- Closes each end of a sheet steel corner upright that a door hangs on, and ties it to the deck below or the hood above.
- Datum: the upright's outer corner, x along the door's side, y along the other.
- Upright: 3 mm sheet, corner radius 40 mm outside, legs 225.5 mm (x) and 130 mm (y). The door's hinges sit on a 30 mm deep return at the end of the x leg.
- M6 screws in deck and hood at (25, 62) and (200, 25).
- The upright's outer faces stay flush and smooth, and it stands flat on its end.
- The door's earth strap ends on the upright, so the bolted faces to deck and hood must conduct.
- Load: the 21 kg door, centred 0.48 m from its hinges, tips the 1,181 mm high upright with 98 N·m, so 83 N sideways at each end.
- 100 a year.

The shoe is a flat 4 mm plate that lies inside the upright, level with its end. Its edges follow the inner faces, 3 mm in from the datum, with a 37 mm radius in the corner. It is fillet welded from inside, so no bead shows or has to be ground off outside.

One screw near the corner would leave the hinge edge, 200 mm away, free to lift and twist. So a tongue runs along the door's side to a second screw at x = 200, close under the hinges. It is 30 mm wide, which leaves 4.7 mm of metal beside the 6.6 mm hole. It ends at 218 mm, clear of the bend into the hinge return.

Elsewhere the plate stops 78 mm from the corner, and a slanted edge trims what the screws don't need. It is laser cut from S235 and powder coated with the upright after welding. The face that lies on the deck or against the hood is masked first, since powder there would insulate the joint that earths the upright and its door.

The part in build123d (millimetres):

```python
"""Long shoe."""

from build123d import *

HALF_X = 590
CORNER_R = 40
MEDIUM = 3
THICK = 4
CLEAR = {2: 2.4, 3: 3.4, 4: 4.5, 5: 5.5, 6: 6.6, 8: 9, 16: 17}
WALL_RIM = 40
RIM_SCREW = 25
END_WALL_SCREWS = (-390, -90, 90, 390)
SHOE, SHOE_SCREW, LONG_SHOE = 78, 62, (218, 33)
inset = MEDIUM
long = True

length, depth = LONG_SHOE if long else (SHOE, WALL_RIM)
toe = [(length, inset), (length, depth)] + [(SHOE, depth)] * long
with BuildPart() as plate:
    with BuildSketch() as plan:
        Polygon((inset, inset), *toe, (WALL_RIM, SHOE), (inset, SHOE), align=None)
        fillet(plan.vertices().sort_by_distance((0, 0, 0))[0], CORNER_R - inset)
        with Locations((RIM_SCREW, SHOE_SCREW), *[(HALF_X + END_WALL_SCREWS[0], RIM_SCREW)] * long):
            Circle(CLEAR[6] / 2, mode=Mode.SUBTRACT)
    extrude(amount=THICK / 2, both=True)

result = plate.part
```
